Background: a five-phase stepper motor has ten stator poles, 36° apart. Two opposite poles in series make a phase, driven at 1.2 A. This is the winding of one pole, 200,000 a year.

- At least 21 ampere-turns at 1.2 A, and no more than 0.45 Ω.
- The insulated pole is 2.09 mm wide. The stack is 35.5 mm long, and at each end a half-round saddle of 1.045 mm radius begins 0.62 mm beyond it.
- Walls limit the winding to between 9.62 and 11.2 mm from the motor's axis.
- The winding needle is 0.9 mm wide and must still pass between neighbouring coils on the last turn.
- The motor's front cover is 3.7 mm from the stack's end.
- The wire comes in at one end of the stack and has to leave at the other, where it crosses to the opposite pole.

Entering at one end and leaving at the other means a whole number of turns plus a half. I wind 18.5 turns of 0.28 mm copper with grade 1 enamel: 22.2 ampere-turns at 1.2 A.

This wire measures at most 0.312 mm over its enamel. At that pitch, five wires side by side take 1.56 of the 1.58 mm between the walls. The model shows the copper bare, at the same pitch. 0.3 mm copper does not fit: it measures up to 0.334 mm over grade 1 enamel, the thinnest, so five would take 1.67 mm, 0.09 mm too much. The coil builds up in five layers: four and a half turns in the first, then four in each of the next three. The last has only two and stops short of the bore, where neighbouring coils come closest. That leaves 1.5 mm between them for the 0.9 mm needle.

The runs are straight through the slots, with a half turn over each saddle. The outermost half turn stands 3.2 mm off the stack, 0.5 mm short of the cover.

The wire is 1.56 m long: 1.56 × 0.0172 / 0.0616 = 0.44 Ω. A third turn in the last layer would bring it to 0.46 Ω, over the limit. Still thinner wire would fit more turns but run over the resistance limit.

The part in build123d (millimetres):

```python
"""Stator coil. The winding of the pole on +x, about the middle of the stack."""

from build123d import *

SHEET = 0.5
STATOR_SHEETS = 71  # the die gauges the strip and counts the stack to its height, within half a sheet
STACK = STATOR_SHEETS * SHEET
POLE_W = 1.8
LINER_T = 0.125
LINER_PLAY = 0.02
WALL = 0.62
GUARD_AT = 9
SADDLE_R = POLE_W / 2 + LINER_PLAY + LINER_T
WIRE_D, WIRE_PITCH = 0.28, 0.312  # the bare copper, and the most that it measures over grade 1 enamel
ROWS = 5
LAYER_TURNS = (4, 4, 4, 4, 2)  # the last layer stops short of the bore: 1.5 stays free for the winder's needle of 0.9
COIL_AT = GUARD_AT + WALL + 0.02
COIL_HALF_L = STACK / 2 + WALL  # the straight of each run


def level(z):
    return Plane.XY.offset(z)


def coil_sides():
    """The wire's runs through the slots, as (x, y). It starts at the outer wall, climbs to the next layer on one head, and steps along the pole on the other."""
    def place(row, layer, side):
        return COIL_AT + (row + 0.5) * WIRE_PITCH, side * (SADDLE_R + (layer + 0.5) * WIRE_PITCH)

    row = ROWS - 1
    sides = [place(row, 0, 1)]
    for layer, turns in enumerate(LAYER_TURNS):
        for _ in range(turns):
            sides.append(place(row, layer, -1))
            row -= (-1) ** layer
            sides.append(place(row, layer, 1))
    return sides


sides = coil_sides()
with BuildPart() as coil:
    with BuildLine() as path:
        for k, side in enumerate(sides):
            end = COIL_HALF_L * (1 if k % 2 else -1)
            run = Line((*side, -end), (*side, end))
            if k + 1 < len(sides):
                TangentArc(run @ 1, (*sides[k + 1], end), tangent=run % 1)
    with BuildSketch(level(COIL_HALF_L)):
        with Locations(sides[0]):
            Circle(WIRE_D / 2)
    sweep(path=path.wire(), clean=False)

result = coil.part
```
